This is the fixed foot of a 5 kg robot arm; indoors, 1,500 a year. Datum: bench and turning axis, plug at −y. Bench: M12 at x ±108, y −160 and 106; 8 mm dowels at x ±108, y −120; 300 × 350 free. A Ø142 reducer sits at z 226 on twelve M5, Ø132 circle, its hollow shaft ending 38 lower. A Ø230 disc turns above z 255. An 80 mm square motor at y −79.75 hangs to z 46 from a plate with top face at z 174, M6 at x ±50, y −51.75 and −107.75. Cover plates: rear, 152 square, y −178, z 22 to 174; sides, x ±78, y −155 to −92, z 40 to 163; one beneath. An Ø18 stop pin, 23 deep from z 249 at y −132, takes 18 kN sideways. Overturning peaks at 1.9 kN m. Tie and earth the harness, which climbs the axis. A 34 × 92 battery board stands in the opening of the +x side. An M4 clip holds the air line on the box's roof at x −52, y −123. At zero, a 5 mm pin joins rim and disc at +x.

A drum under the turning disc and a box behind it for motor and plug give the shape. The room inside is wider than its openings, so I cast it in A356 in a steel die with a sand core, then mill the seats. Drum and box walls are about 8 mm, but the box's rear wall is 14 mm, for the threads of its plate.

The deck is 20 mm thick. The reducer's bore sinks 6 mm into it and leaves 14 mm under the seat for the M5 threads. Four pads hang from the deck and the box's roof to carry the motor plate.

The stop pin stands in a lug, and a buttress below leads its blow into the deck. The peak pressure in that bore is still to be tested. Overturning to one side pulls two anchors with about 1.9/(2 × 0.216) = 4.4 kN each. The foot is 16 to 18 mm thick, as its top slopes with the draft, and is spot-faced to 15 under the M12 heads.

A 12 mm bar cast across the drum takes the harness ties, and a boss with a bare seat takes the earth screw. The drum ends at z 254, 1 mm below the disc.

The part in CadQuery (millimetres):

```python
"""Base."""

import math
import cadquery as cq

CENTRE = (0, 0)
DRAFT = 1
STOCK = 2
LEAD_IN = 0.5
PITCH = {3: 0.5, 4: 0.7, 5: 0.8, 6: 1, 8: 1.25}
TAP_DRILL = {3: 2.5, 4: 3.3, 5: 4.2, 6: 5}
CLEAR = {3: 3.4, 4: 4.5, 5: 5.5, 6: 6.6, 12: 13.5}
ZERO_WIDE, ZERO_LONG, ZERO_CORNER = 5, 6, 2.1  # a 5 mm pin drops into the two slots across a joint at its zero
ZERO_FLOOR = {"J1": 111, "J2": 75, "J3": 57, "J4": 50, "J5": 42, "J6": 42.5}  # from the axis
EARTH_BOSS = 12
EARTH_DEEP = 8.5
GEAR_32_D, GEAR_32_PCD, GEAR_32_COUNT, GEAR_32_SCREW = 142, 132, 12, 5
J1_BELT_CENTRES = 79.75
J1_BUMPER_D, J1_BUMPER_PIN, J1_BUMPER_SPIGOT = 30, 18, 23
BUMPER_SCREW, BUMPER_THREAD = (6, 50), 8
DRUM_D, DRUM_WALL, BASE_TOP = 230, 8, 254
FOOT_HALF, FOOT_FRONT, FOOT_THICK, FOOT_CORNER = 126, 126, 18, 20
ANCHORS, ANCHOR_SEAT, ANCHOR_SEAT_D = [(x, y) for x in (-108, 108) for y in (-160, 106)], 15, 26
FOOT_DOWELS = [(-108, -120), (108, -120)]
BOX_HALF, BOX_REAR, BOX_TOP, BOX_EAVE, BOX_RIDGE = 78, -178, 211, 182, -140
DECK_UNDER, DECK_TOP, J1_SEAT = 212, 232, 226
J1_MOTOR_AT, J1_MOTOR_Z, J1_PLATE = (0, -J1_BELT_CENTRES), 168, 6
J1_SLOTS = [(x, y) for x in (-50, 50) for y in (-28, 28)]
BOTTOM_RECESS, BOTTOM_DEPTH = (-84, 84, -172, 74), 7
BOTTOM_SCREWS = [(x, y) for x in (-76, 76) for y in (-160, -48, 64)]
SIDE_PLATE = (-155, -92, 40, 163)
SIDE_SCREWS = [(y, z) for y in (-148, -99) for z in (48, 155)]
REAR_WINDOW = (-56, 56, 35, 156)
REAR_SCREWS = [(s * x, z) for s in (-1, 1) for x, z in ((40, 167), (70, 152), (70, 48), (40, 29))]
BASE_EARTH_AT, BASE_EARTH_Z = (45, 14), 36
J1_STOP_AT, J1_STOP_Z = (0, -132), 249
TIE_BAR_AT, BASE_CLIP_AT, BASE_CLIP_Z, BASE_CLIP_TURN = (14, 52), (-52, -123), BOX_TOP - 2, 150
BOARD = (34, 92)


def polar(r, angle, about=CENTRE):
    return (about[0] + r * math.cos(math.radians(angle)), about[1] + r * math.sin(math.radians(angle)))


def ring(pcd, count, start=0, about=CENTRE):
    return [polar(pcd / 2, start + 360 * k / count, about) for k in range(count)]


def corners(u0, u1, v0, v1, r):
    """A rounded rectangle as its four corner circles."""
    return [(u0 + r, v0 + r, r), (u1 - r, v0 + r, r), (u1 - r, v1 - r, r), (u0 + r, v1 - r, r)]


def centred(wide, high, r, about=CENTRE):
    return corners(about[0] - wide / 2, about[0] + wide / 2, about[1] - high / 2, about[1] + high / 2, r)


def arcs(circles, inset=0):
    """A band laid anticlockwise round circles (u, v, r): start, middle and end of each arc."""
    circles = [(u, v, r - inset) for u, v, r in circles]
    normals = [
        math.degrees(math.atan2(b[1] - a[1], b[0] - a[0]) - math.acos((a[2] - b[2]) / math.dist(a[:2], b[:2])))
        for a, b in zip(circles, circles[1:] + circles[:1])
    ]
    found = []
    for k, (u, v, r) in enumerate(circles):
        sweep = (normals[k] - normals[k - 1]) % 360
        found.append([polar(r, normals[k - 1] + f * sweep, (u, v)) for f in (0, 0.5, 1)])
    return found


def outline(circles, plane, level=0, inset=0):
    drawn = cq.Workplane(plane).workplane(offset=level)
    for k, (start, middle, end) in enumerate(arcs(circles, inset)):
        drawn = drawn.lineTo(*start) if k else drawn.moveTo(*start)
        drawn = drawn.threePointArc(middle, end)
    return drawn.close()


def cushion(circles, half, edge=0):
    """A prism along x that narrows both ways from its parting."""
    inset = half * math.tan(math.radians(DRAFT))
    wires = [outline(circles, "YZ").val(), outline(circles, "YZ", half, inset).val()]
    body = cq.Workplane(obj=cq.Solid.makeLoft(wires, True))
    if edge:
        body = body.faces(">X").edges().fillet(edge)
    return body.mirror("YZ", union=True)


def rods(d, points, start, end):
    """Upright cylinders from one level up to another."""
    return cq.Workplane("XY").workplane(offset=start).pushPoints(points).circle(d / 2).extrude(end - start)


def spun(profile, points, out):
    """Solids of revolution from (r, z) points, set at each place with z looking out of the metal."""
    tool = cq.Workplane("XZ").polyline(profile).close().revolve(360, (0, 0), (0, 1)).val()
    return cq.Compound.makeCompound([tool.moved(cq.Location(cq.Plane(origin=p, normal=out))) for p in points])


def fitted(d, at, top, floor):
    """A bore with a lead-in at its mouth."""
    r, depth = d / 2, top - floor
    return spun([(0, -depth), (r, -depth), (r, -LEAD_IN), (r + LEAD_IN, 0), (0, 0)], [(*at, top)], (0, 0, 1))


def drilled(points, out, d, depth, pilot, deep):
    """Holes of one diameter, with the deeper drill that goes before the tap or reamer."""
    tip = deep + pilot / 2 * math.tan(math.radians(20))
    return spun([(0, 0.5), (d / 2, 0.5), (d / 2, -depth), (pilot / 2, -depth), (pilot / 2, -deep), (0, -tip)], points, out)


def tapped(points, out, d, depth, through=False):
    deep = depth + (4 if through else 2) * PITCH[d]
    return drilled(points, out, d, depth + (2 * PITCH[d] if through else 0), TAP_DRILL[d], deep)


def on_level(points, z):
    return [(x, y, z) for x, y in points]


def inside_corner(edge):
    """The edges round the drum and box on the foot, and those where the box meets the drum."""
    b = edge.BoundingBox()
    on_foot = b.zmin > 15 and b.zmax < FOOT_THICK + 1 and b.ymin > -220 and b.ymax < 120
    on_drum = b.zmin > 15 and b.zmax < DECK_UNDER and b.ymin > -120 and b.ymax < -80
    return on_foot or on_drum


J1_PLATE_SCREWS = [(J1_MOTOR_AT[0] + x, J1_MOTOR_AT[1] + y) for x, y in J1_SLOTS]
CLIP_SEAT_AT, CLIP_SEAT_D = polar(5, BASE_CLIP_TURN + 90, BASE_CLIP_AT), 27
SIDE_MIDDLE = (sum(SIDE_PLATE[:2]) / 2, sum(SIDE_PLATE[2:]) / 2)
SIDE_WINDOW = centred(BOARD[0] + 4, BOARD[1] + 4, 4, SIDE_MIDDLE)
UP, DOWN = (0, 0, 1), (0, 0, -1)


def base_outside():
    rear = BOX_REAR - 30
    foot = cushion(corners(rear - 20, FOOT_FRONT + 20, -STOCK - 2, FOOT_THICK, 4), FOOT_HALF + 20)
    drum = rods(DRUM_D, [CENTRE], 4, BASE_TOP + 10)
    box = cushion(
        [(rear, 9, 4), (-10, 9, 4), (-10, BOX_TOP - 8, 8), (BOX_RIDGE, BOX_TOP - 8, 8), (rear, BOX_EAVE - 32, 8)],
        BOX_HALF,
        2.5,
    )
    lug = cushion(corners(J1_STOP_AT[1] - 25, -100, J1_STOP_Z - 20, J1_STOP_Z + STOCK, 3), 16).intersect(
        outline([(*J1_STOP_AT, 15), (0, -90, 15)], "XY", 200).extrude(100)
    )
    # leads the blow on the lug into the deck
    buttress = cushion(
        corners(J1_STOP_AT[1] - 25, -90, J1_STOP_Z - J1_BUMPER_SPIGOT - BUMPER_THREAD, J1_STOP_Z - 1, 3), 35
    ).intersect(outline([(0, J1_STOP_AT[1] - 4, 17), (0, -100, 30)], "XY", 200).extrude(100))
    return (
        foot.union(drum)
        .union(box)
        .edges()
        .filter(inside_corner)
        .fillet(4)
        .union(lug)
        .union(buttress)
        .intersect(
            outline(corners(-FOOT_HALF, FOOT_HALF, BOX_REAR - 6, FOOT_FRONT + 2, FOOT_CORNER), "XY", -10).extrude(310)
        )
        .intersect(cushion(corners(BOX_REAR - STOCK - 1, FOOT_FRONT + 1, -20, BASE_TOP + STOCK + 1, 4), FOOT_HALF + 20))
    )


def base_room():
    """The inside, with the openings that lead to it"""
    bore, half = DRUM_D - 2 * DRUM_WALL, BOX_HALF - DRUM_WALL
    floor = FOOT_THICK + 1
    drum_room = rods(bore, [CENTRE], floor, DECK_UNDER).edges("%CIRCLE").fillet(6)
    box_room = (
        outline(
            [
                (BOX_REAR + 20, floor + 7, 6),
                (-10, floor + 7, 6),
                (-10, BOX_TOP - 15, 6),
                (BOX_RIDGE + 2, BOX_TOP - 15, 6),
                (BOX_REAR + 20, BOX_EAVE - 2, 6),
            ],
            "YZ",
            -half,
        )
        .extrude(2 * half)
        .faces("<X or >X")
        .edges()
        .fillet(4)
    )
    pads = rods(16, J1_PLATE_SCREWS, J1_MOTOR_Z + J1_PLATE - STOCK, DECK_TOP)  # pads for the motor plate
    # the harness is tied to this bar
    tie_bar = cq.Workplane("YZ").workplane(offset=-DRUM_D / 2).center(*TIE_BAR_AT).circle(6).extrude(DRUM_D)
    boss_long = STOCK + 24
    earth_boss = cq.Solid.makeCone(
        EARTH_BOSS / 2,
        EARTH_BOSS / 2 + boss_long * math.tan(math.radians(2 * DRAFT)),
        boss_long,
        cq.Vector(*BASE_EARTH_AT, BASE_EARTH_Z - STOCK),
        cq.Vector(0, 0, 1),
    )
    return (
        drum_room.union(box_room)
        .cut(pads)
        .cut(tie_bar)
        .cut(earth_boss)
        .union(rods(bore, [CENTRE], DECK_TOP, BASE_TOP + 30).faces("<Z").edges().fillet(5))
        .union(rods(114, [CENTRE], DECK_UNDER - 1, DECK_TOP + 1))
        .union(outline(corners(-69, 69, -152, 56, 12), "XY", -30).extrude(floor + 40))
        .union(outline(corners(*REAR_WINDOW, 8), "XZ", -BOX_REAR - 25).extrude(35))
        # flat rear face
        .union(outline(corners(-FOOT_HALF - 3, FOOT_HALF + 3, -15, BOX_EAVE + 10, 5), "XZ", -BOX_REAR).extrude(20))
        .union(outline(SIDE_WINDOW, "YZ", -BOX_HALF).extrude(2 * BOX_HALF))
    )


base = base_outside().cut(base_room())

# from above
spigot_floor = J1_STOP_Z - J1_BUMPER_SPIGOT
reducer_screws = on_level(ring(GEAR_32_PCD, GEAR_32_COUNT), J1_SEAT)
zero_slot = corners(ZERO_FLOOR["J1"], ZERO_FLOOR["J1"] + 7, -ZERO_WIDE / 2, ZERO_WIDE / 2, ZERO_CORNER)
base = (
    base.cut(cq.Workplane("XY").workplane(offset=BASE_TOP).rect(DRUM_D + 6, DRUM_D + 6).extrude(10))  # rim
    .cut(fitted(GEAR_32_D, CENTRE, DECK_TOP, J1_SEAT))  # J1 reducer seat
    .cut(rods(J1_BUMPER_D + 2, [J1_STOP_AT], J1_STOP_Z, BASE_TOP))  # bumper seat
    .cut(rods(CLIP_SEAT_D, [CLIP_SEAT_AT], BASE_CLIP_Z, BOX_TOP + 1))  # clip seat
    .cut(rods(ANCHOR_SEAT_D, ANCHORS, ANCHOR_SEAT, FOOT_THICK + 1))  # anchor spot face
    .cut(tapped(reducer_screws, UP, GEAR_32_SCREW, J1_SEAT - DECK_UNDER, True))  # J1 reducer
    .cut(tapped([(*BASE_CLIP_AT, BASE_CLIP_Z)], UP, 4, 7, True))  # air line clip
    .cut(fitted(J1_BUMPER_PIN, J1_STOP_AT, J1_STOP_Z, spigot_floor))  # bumper spigot
    .cut(tapped([(*J1_STOP_AT, spigot_floor)], UP, BUMPER_SCREW[0], BUMPER_THREAD, True))  # bumper
    .cut(outline(zero_slot, "XY", BASE_TOP - ZERO_LONG).extrude(ZERO_LONG))  # J1 zero slot
)

# from below
base = (
    base.cut(cq.Workplane("XY").rect(400, 400).extrude(-10))  # foot
    .cut(outline(corners(*BOTTOM_RECESS, 12), "XY").extrude(BOTTOM_DEPTH))  # bottom plate recess
    .cut(rods(18, J1_PLATE_SCREWS, J1_MOTOR_Z + 2, J1_MOTOR_Z + J1_PLATE))  # motor plate pad
    .cut(rods(CLEAR[12], ANCHORS, 0, FOOT_THICK))  # anchor holes
    .cut(drilled(on_level(FOOT_DOWELS, 0), DOWN, 8, 10, 7.8, 11))  # dowel holes
    .cut(tapped(on_level(BOTTOM_SCREWS, BOTTOM_DEPTH), DOWN, 4, 7.5))  # bottom plate
    .cut(tapped(on_level(J1_PLATE_SCREWS, J1_MOTOR_Z + J1_PLATE), DOWN, 6, 12))  # motor plate
    .cut(rods(EARTH_BOSS + 1, [BASE_EARTH_AT], BASE_EARTH_Z - STOCK, BASE_EARTH_Z))  # earth seat, kept bare
    .cut(tapped([(*BASE_EARTH_AT, BASE_EARTH_Z)], DOWN, 4, EARTH_DEEP))  # earth
)

# from the rear and the sides
base = (
    base.cut(tapped([(x, BOX_REAR, z) for x, z in REAR_SCREWS], (0, -1, 0), 4, 9))  # rear plate
    .cut(tapped([(-BOX_HALF, y, z) for y, z in SIDE_SCREWS], (-1, 0, 0), 4, DRUM_WALL, True))  # side plate
    .cut(tapped([(BOX_HALF, y, z) for y, z in SIDE_SCREWS], (1, 0, 0), 4, DRUM_WALL, True))  # battery plate
)

result = base
```
